This part joins a front castor to the welded steel frame of a driverless warehouse carrier. Measure from the castor's swivel axis and the top of its mounting plate.

- Castor plate: 105 mm fore and aft, 135 mm across, with four 11 mm holes on 80 × 105 mm.
- Frame side plate: upright, its outer face 100 mm inboard of the axis.
- Frame cross plate: 6 mm thick, upright over the axis and square to the side plate. It reaches 52.5 mm outboard, and its lower edge will be cut to rest on your part.
- Frame top plate: 115 mm up, welded on before the castor is fitted.

The castor pushes up with as much as 8 kN, 30 mm off its axis in any direction as it swivels. Hire depots will change castors, working from below. We need 600 a year.

The load stands 30 mm off the axis, so it does not share evenly between the bolts. One row takes 4 kN plus 240 Nm / 80 mm, or 7 kN, at 37 mm from the cross plate's face. In 12 mm S235 plate, 167.5 mm wide, that bends the seat to 7,000 × 37 / 4,020 mm³ = 64 MPa.

The outline follows the castor's plate on three sides. On the fourth it runs on to 100 mm from the axis, where it meets the side plate and is welded. The cross plate is welded along its top.

The four holes are tapped M10. Threads in the plate mean that nobody has to hold nuts in the closed space above, and 12 mm gives 1.2 diameters of engagement. The blank is laser-cut. The threads are cut from below, with the welded frame upside down, because the top plate shuts the tap out from above.

The model, in CadQuery:

```python
"""Castor seat."""

import cadquery as cq

PLATE = 6
THICK = 12
BAY_W = 288
CASTOR_Y = 250
CASTOR_PLATE = (105, 135, 6)
CASTOR_HOLES = (80, 105)
WEB_Y = BAY_W / 2 + PLATE

inboard = CASTOR_Y - WEB_Y

plate = (
    cq.Workplane("XY")
    .center(0, (inboard - CASTOR_PLATE[1] / 2) / 2)
    .rect(CASTOR_PLATE[0], inboard + CASTOR_PLATE[1] / 2)
    .extrude(THICK)
    .edges("|Z")
    .fillet(3)
)

# Round holes
holes = (
    cq.Workplane("XY")
    .rarray(*CASTOR_HOLES, 2, 2)
    .circle(10 / 2)
    .extrude(THICK)
)

result = plate.cut(holes)
```
